- Closes the cable way in the left column of a desktop robot, and lies behind the air box and air coupling that are screwed to the column.
- Datum: column centre line, y = 0 toward the rear, and its foot, z = 0.
- The column is 110 mm deep and, with its cap, 449 mm high. Its open channel has a 10 mm wall at each edge.
- M4 threads in these walls: y = ±50 at z = 81, 188, 295 and 402, and one more at y = -50, z = 69 for the coupling.
- The air box uses the upper four threads; its weight goes through the screws into the column.
- A 4 mm valve lead leaves the channel at y = 6, z = 165, in a rubber grommet made for a 12 mm hole.
- In full view; indoor use. 400 a year.

Since the column carries the air box, this piece only has to close the channel and be clamped flat. A plain sheet is enough: 1.52 mm aluminium 5052, laser-cut and anodised to match an aluminium frame.

It is 110 x 449 mm, so it covers both walls and the edge of the cap. Corners are rounded to 1 mm.

Nine holes of 4.8 mm take the M4 screws. The extra 0.8 mm absorbs errors between drilled column and cut sheet over a pattern 333 mm long. Four of these holes are shared with the air box, and two at the lower front with the coupling, so neither needs threads in the thin sheet.

The 12 mm hole for the grommet opens into the channel, well clear of the walls, and the rubber keeps the lead off the cut edge.

CAD program (build123d, mm):

```python
"""Left column cover, drawn flat with its outer face at Z = 0.

X is the brief's y; Y is the brief's z plus 25, so the foot lies at Y = 25.
"""

from build123d import *

CLEAR = {3: 3.4, 4: 4.5, 5: 5.5, 6: 6.6, 8: 9.0}
GROMMET_HOLE = 12
SHEET = 1.52
BASE_LOW = 25
COLUMN_FRONT = 425
COLUMN_D = 110
BEAM_TOP = 474
COLUMN_MID = COLUMN_FRONT + COLUMN_D / 2
COLUMN_SCREWS = [(COLUMN_MID + y, 106 + 107 * k) for k in range(4) for y in (-50, 50)]
VALVE_LEAD = (486, 190)
COUPLING_SCREWS = 12
COUPLING_LOW = (COLUMN_SCREWS[0][0] - COLUMN_MID, COLUMN_SCREWS[0][1] - COUPLING_SCREWS)
UP = (0, 0, 1)
BELOW = (Align.CENTER, Align.CENTER, Align.MAX)
CUT = Mode.SUBTRACT


def facing(points, way):
    return [Plane(p, z_dir=way).location for p in points]


def pierce(points, way, d, depth):
    with Locations(*facing(points, way)):
        Cylinder(d / 2, depth, align=BELOW, mode=CUT)


def pad(w, h, r, z0, z1, at=((0, 0),), plane=Plane.XY, mode=Mode.ADD):
    """Rounded rectangles on a plane, from z0 to z1 along its normal."""
    with BuildSketch(plane.offset(z0)) as outline:
        with Locations(*[p[:2] for p in at]):
            RectangleRounded(w, h, r)
    extrude(outline.sketch, z1 - z0, mode=mode)


lead = True

with BuildPart() as cover:
    pad(COLUMN_D, BEAM_TOP - BASE_LOW, 1, 0, SHEET, [(0, (BEAM_TOP + BASE_LOW) / 2)])
    pierce([(y - COLUMN_MID, z, SHEET) for y, z in COLUMN_SCREWS], UP, CLEAR[4] + 0.3, SHEET)
    if lead:
        pierce([(VALVE_LEAD[0] - COLUMN_MID, VALVE_LEAD[1], SHEET)], UP, GROMMET_HOLE, SHEET)
        pierce([(*COUPLING_LOW, SHEET)], UP, CLEAR[4] + 0.3, SHEET)

result = cover.part
```
